Twelve magnets turn inside a wind turbine's stator, and this part carries them on the shaft. The datum is the rear face of the shaft's collar. The shaft's seat behind it is 17.04 mm across from 2 to 12.5 mm back, with a lead-in to the shaft's end at 14 mm. The magnets must line up with a stator stack that reaches from 11 mm ahead of the datum to 10 mm behind, with an 80 mm bore. Each magnet has a flat seat 17 mm wide and 21 mm long, 34.6 mm from the axis, with its sides slanted by 6 mm over the length. A fixed bearing boss, 48 to 49 mm across, stands inside the front end up to 2 mm ahead of the datum. The part must close the magnetic path between neighbouring poles and pass 11 N m of braking torque at 1,500 rpm. 3,000 a year.

The magnetic path demands steel, and a free-cutting grade suits a part that is all turning and milling. Bore and rim are turned in one chucking so that they run true.

The front is a cup of 60 mm bore, about 5.5 mm clear of the bearing boss all round. The rim is 73 mm across. Twelve milled pockets, 17.3 mm wide with their floors 34.5 mm from the axis, leave 0.1 mm for glue and 4.5 mm of steel for the flux. Their sides slant with the magnets, and the ribs between them set the pole pitch and take the torque.

Behind the datum a 10 mm web joins rim and bore, and a 28 mm hub lengthens the bore to 14 mm. The 0.04 mm press fit grips with about 150 MPa. At a friction of 0.12 that holds more than 80 N m. Plating keeps off rust.

The part in build123d (millimetres):

```python
"""Magnet drum. x runs to the rear along the shaft's axis; the datum, the rear face of the shaft's collar, is at x = -38."""

from build123d import *

EDGE = 0.5  # broken edges of turned pieces
MAIN_BEARING = (17, 24.4, 40, 12)  # 6203: bore, inner ring, outside, width
STATOR_FRONT = -49
STATOR_BACK = -28
STACK = STATOR_BACK - STATOR_FRONT
POLES = 12
MAGNET_WIDTH = 17
MAGNET_PLAY = 0.15  # a side, in its pocket
MAGNET_SKEW = 6  # the sides slant by one pitch of the stator's slots over the length, against cogging
DRUM_R = 36.5
POCKET_FLOOR = 34.5  # from the axis
DRUM_RIM = 6.5
DRUM_FILLET = 1
DRUM_HUB_R = 14
DRUM_HUB_FRONT = -38
SHAFT_BACK = -24
POLE_TURNS = [Rot(k * 360 / POLES, 0, 0) for k in range(POLES)]


def outline(points, plane=Plane.XY):
    """A closed sketch through (u, v) or (u, v, corner radius)."""
    if sum(a[0] * b[1] - a[1] * b[0] for a, b in zip(points, points[1:] + points[:1])) < 0:
        points = points[::-1]
    with BuildSketch(plane, mode=Mode.PRIVATE) as sketch:
        Polygon(*[p[:2] for p in points], align=None)
        for p in points:
            if len(p) > 2 and p[2]:
                fillet(sketch.vertices().sort_by_distance((*p[:2], 0))[0], p[2])
    return sketch.sketch


def magnet_outline(play=0, past=0):
    """The skewed plan of a magnet; with play, and run on past both ends, that of its pocket."""
    half, skew, front, back = MAGNET_WIDTH / 2 + play, MAGNET_SKEW * (0.5 + past / STACK), STATOR_FRONT - past, STATOR_BACK + past
    return [(front, -half - skew), (back, -half + skew), (back, half + skew), (front, half - skew)]


bore = MAIN_BEARING[0] / 2
with BuildPart() as drum:
    revolve(outline([(STATOR_FRONT, DRUM_R, EDGE), (STATOR_BACK, DRUM_R, EDGE), (STATOR_BACK, DRUM_HUB_R, DRUM_FILLET), (SHAFT_BACK, DRUM_HUB_R, DRUM_FILLET),
                     (SHAFT_BACK, bore), (DRUM_HUB_FRONT + EDGE, bore), (DRUM_HUB_FRONT, bore + EDGE), (DRUM_HUB_FRONT, DRUM_R - DRUM_RIM, DRUM_FILLET),
                     (STATOR_FRONT, DRUM_R - DRUM_RIM, EDGE)]), Axis.X)
    for turn in POLE_TURNS:  # the ribs between the pockets set the pole pitch and carry the torque
        extrude(outline(magnet_outline(MAGNET_PLAY, EDGE), Plane(turn).offset(POCKET_FLOOR)), amount=DRUM_RIM, mode=Mode.SUBTRACT)

result = drum.part
```
